- Outer cover of a warehouse robot that works under racks; it lifts off for repairs. 300 a year.
- Datum: lift axis at the floor, front −y.
- Below z 97 a skirt 574 × 670 with bowed ends; its sides rise 10 higher, up to |y| 240.
- Four feet, bonded inside the side walls at |y| 170 to 240, stand on trays at z 147. Rubber mounts M4 at (±152,±118), tops at z 336.8, hold the cover down. A turning neck, 240 across, passes up; a 490 disc above it comes down to z 366 and must leave 25 mm.
- Scanners look out at both ends from z 97 to 125, and at the far end from z 254 to 295, round the sides to y 217.
- Openings: hatch 82×86 at (220,−205); button panels 100×42 at (192, front) and (−192, far), z 160; switches 118×70, left side, y −181, z 256; M8 contacts at x ±60, z 165, far end.
- A 14 mm light strip goes round at z 199.
- In front, a screen (opening 120×84) and two 16 mm buttons, read standing.

A cover this large, at 300 a year, suits thermoforming: one male tool, and no injection mould. ABS sheet of 8 mm thins to about 4.2 mm. The walls lean 1.5° so that the shell leaves its tool. All openings are routed or drilled afterwards.

The rim is 584 mm wide, so its inside clears the skirt's rising sides by at least 0.5 mm, and they steady it. The deck is at 334 mm. A platform 460 mm across rises 7 mm more, to 341 mm. The shell stands on its four feet, and the four mounts hold it down. At 4.2 mm thick, the platform leaves exactly 25 mm under the disc, which also hides the four countersunk screws. But a male tool chills the sheet on top first, and leaves it thicker there: at the full 8 mm only 21.2 mm would remain, and a finger could be caught. So the platform's top must be routed down to 341 mm after forming. The neck has 5 mm all round in its 250 mm hole.

The front is cut by a flat face, 35° from upright, so that a standing person can read the screen and the screen lies on a plane. The light strip sits in a groove 1.5 mm deep, which keeps it straight.

CAD program (build123d, mm):

```python
"""Shell."""

import functools
import math
from build123d import *

LOW = (Align.CENTER, Align.CENTER, Align.MIN)
HIGH = (Align.CENTER, Align.CENTER, Align.MAX)
SIDES = (-1, 1)
CLEARANCE = {3: 3.4, 4: 4.5, 5: 5.5, 6: 6.6, 8: 9, 10: 11, 12: 13.5}
SINK = {4: 9, 5: 11.2, 6: 13.5, 8: 18}  # countersinks for ISO 10642


def corners(across, along, about=(0, 0)):
    return [(about[0] + i * across / 2, about[1] + j * along / 2) for i in SIDES for j in SIDES]


HALF_W, HALF_L, CORNER_R = 292, 343, 38  # at the rim
BOW_R = 1250
BOW_Y = BOW_R - HALF_L  # centre of each bowed end, beyond the middle
RIM_Z, DECK_Z = 97, 334
WALL = 4.2  # what the 8 mm sheet thins to
DRAFT = 1.5  # so that the shell leaves its tool
LEAN = math.tan(math.radians(DRAFT))
BEVEL_W, BEVEL_H, BEVEL_R = 14, 14, 12
SLANT, SLANT_Y, SLANT_R = 35, -262, 10
SLANT_FACE = Plane((0, SLANT_Y, DECK_Z), (1, 0, 0), (0, -math.cos(math.radians(SLANT)), math.sin(math.radians(SLANT))))
PLATFORM_D, PLATFORM_H, PLATFORM_SLOPE, PLATFORM_R = 460, 7, 50, 9
PLATFORM_Z = DECK_Z + PLATFORM_H
NECK_HOLE = 250
LOW_SLOT_Z, LOW_SLOT_Y = 125, 262
HIGH_SLOT_Z, HIGH_SLOT_H, HIGH_SLOT_Y = 254, 41, 217
HIGH_SLOT_END_R, HIGH_SLOT_END = 50, (HALF_W + 18, HIGH_SLOT_Y + 45)  # the slot ends in the cutter's round
STRIP_Z = 199
STRIP_H = 14
STRIP_GROOVE = 1.5
STRIP_FEED_X, STRIP_FEED_D = -100, 5  # hole for the strip's lead
SCREEN_AT = SLANT_FACE * Pos(0, -71)
SCREEN_WINDOW = (120, 84)
SLANT_BUTTONS, SLANT_BUTTON_D = [SLANT_FACE * Pos(90, -52), SLANT_FACE * Pos(90, -83)], 16.2
RECESS_X = 192
RECESS_Z = 160
RECESS = (100, 42)
RECESS_R = 6
WELL_Y = -181
WELL_Z = 256
WELL = (118, 70)
HATCH_AT = (220, -205)
HATCH = (82, 86)
HATCH_R = 5
CONTACT_X = 60
CONTACT_Z = 165
FRAME_X = 152
SHELL_SCREW_Y = 118
SHELL_SCREWS = corners(2 * FRAME_X, 2 * SHELL_SCREW_Y)


def outline(half_w, half_l, corner):
    """The robot's plan: straight sides, bowed ends, round corners."""
    with BuildSketch() as plan:
        Rectangle(2 * half_w, 2 * BOW_R)
        for end in SIDES:
            with Locations((0, end * BOW_Y)):
                Circle(BOW_Y + half_l, mode=Mode.INTERSECT)
        fillet(plan.vertices(), corner)
    return plan.sketch


def shell_plan(z, inset=0):
    inset += (z - RIM_Z) * LEAN
    return outline(HALF_W - inset, HALF_L - inset, CORNER_R - inset)


def on_shell(x, z, end):
    """The plane that touches the shell's near (-1) or far (1) end, y up and z outward."""
    radius = BOW_R - (z - RIM_Z) * LEAN
    out = Vector(x, end * math.sqrt(radius ** 2 - x ** 2)) / radius
    return Plane(Vector(0, -end * BOW_Y, z) + out * radius, Vector(0, 0, 1).cross(out), out + Vector(0, 0, LEAN))


def rims(part, *wanted):
    """The round edges of those (diameter, z)."""
    return [edge for edge in part.edges().filter_by(GeomType.CIRCLE) if any(abs(2 * edge.radius - d) < 0.01 and abs(edge.arc_center.Z - z) < 0.01 for d, z in wanted)]


RECESSES = [on_shell(-end * RECESS_X, RECESS_Z, end) for end in SIDES]
RECESS_WINDOWS = [Plane(recess.origin, recess.x_dir, -opposite.z_dir) for recess, opposite in zip(RECESSES, RECESSES[::-1])]  # cut while the shell lies on its opposite wall
WELL_WINDOW = Plane(((WELL_Z - RIM_Z) * LEAN - HALF_W, WELL_Y, WELL_Z), (0, -1, 0), (-1, 0, -LEAN))  # likewise
CONTACTS = [on_shell(side * CONTACT_X, CONTACT_Z, 1) for side in SIDES]


@functools.cache
def shell_body(inset, low):
    """The shell as a solid, that far inside its skin and down to that height."""
    bevel = math.atan2(BEVEL_W, BEVEL_H)
    knee = DECK_Z - BEVEL_H - inset * math.tan(bevel / 2)
    slant = SLANT_FACE.offset(-inset)
    foot = PLATFORM_D / 2 - inset * math.tan(math.radians(PLATFORM_SLOPE / 2))
    crown = foot - PLATFORM_H / math.tan(math.radians(PLATFORM_SLOPE))
    with BuildPart() as body:
        for z, further in ((low, inset), (knee, inset), (DECK_Z - inset, BEVEL_W + inset * math.tan(math.pi / 4 - bevel / 2))):
            with BuildSketch(Plane.XY.offset(z)):
                add(shell_plan(z, further))
        loft(ruled=True)
        split(bisect_by=slant, keep=Keep.BOTTOM)  # the flat face that carries the screen
        level = body.edges().filter_by(lambda edge: abs((edge @ 0).Z - (edge @ 1).Z) < 0.01 and edge.center().Z > knee - 1)
        fillet(level.filter_by(lambda edge: abs(slant.to_local_coords(edge @ 0.5).Z) > 0.01), BEVEL_R - inset)
        fillet(body.faces().filter_by(slant)[0].edges(), SLANT_R - inset)
        with Locations((0, 0, DECK_Z - inset)):  # platform under the disc
            Cone(foot, crown, PLATFORM_H, align=LOW)
        fillet(rims(body, (2 * crown, PLATFORM_Z - inset)), PLATFORM_R - inset)
        fillet(rims(body, (2 * foot, DECK_Z - inset)), PLATFORM_R / 3 + inset)
    return body.part


with BuildPart() as shell:
    add(shell_body(0, RIM_Z))
    add(shell_body(WALL, RIM_Z - 10), mode=Mode.SUBTRACT)
    with Locations((0, 0, PLATFORM_Z)):
        Hole(NECK_HOLE / 2, 2 * WALL)
        with Locations(*SHELL_SCREWS):
            CounterSinkHole(CLEARANCE[4] / 2, SINK[4] / 2, 2 * WALL, 90)
    with BuildSketch(Plane.XY.offset(DECK_Z)):
        with Locations(HATCH_AT):
            RectangleRounded(*HATCH, HATCH_R)
    extrude(amount=1.5 * WALL, both=True, mode=Mode.SUBTRACT)
    with BuildSketch(Plane.XY.offset(STRIP_Z - STRIP_H / 2)):  # groove of the light strip
        Rectangle(4 * HALF_W, 4 * HALF_L)
        add(shell_plan(STRIP_Z, STRIP_GROOVE), mode=Mode.SUBTRACT)
    extrude(amount=STRIP_H, mode=Mode.SUBTRACT)
    with Locations(*[(0, end * (LOW_SLOT_Y + 100), LOW_SLOT_Z) for end in SIDES]):  # slots of the low scanners
        Box(4 * HALF_W, 200, LOW_SLOT_Z, align=HIGH, mode=Mode.SUBTRACT)
    with BuildSketch(Plane.XY.offset(HIGH_SLOT_Z)):  # slot of the navigation scanner
        with Locations((0, HIGH_SLOT_END[1] + 100)):
            Rectangle(4 * HALF_W, 200)
        with Locations(*[(side * HIGH_SLOT_END[0], HIGH_SLOT_END[1]) for side in SIDES]):
            Circle(HIGH_SLOT_END_R)
    extrude(amount=HIGH_SLOT_H, mode=Mode.SUBTRACT)
    with BuildSketch(SCREEN_AT):
        RectangleRounded(*SCREEN_WINDOW, RECESS_R)
    with BuildSketch(*SLANT_BUTTONS):
        Circle(SLANT_BUTTON_D / 2)
    with BuildSketch(*RECESS_WINDOWS):
        RectangleRounded(*RECESS, RECESS_R)
    with BuildSketch(WELL_WINDOW):
        RectangleRounded(*WELL, RECESS_R)
    with BuildSketch(*CONTACTS):
        Circle(CLEARANCE[8] / 2)
    with BuildSketch(on_shell(STRIP_FEED_X, STRIP_Z, -1)):
        Circle(STRIP_FEED_D / 2)
    extrude(amount=2 * WALL, both=True, mode=Mode.SUBTRACT)

result = shell.part
```
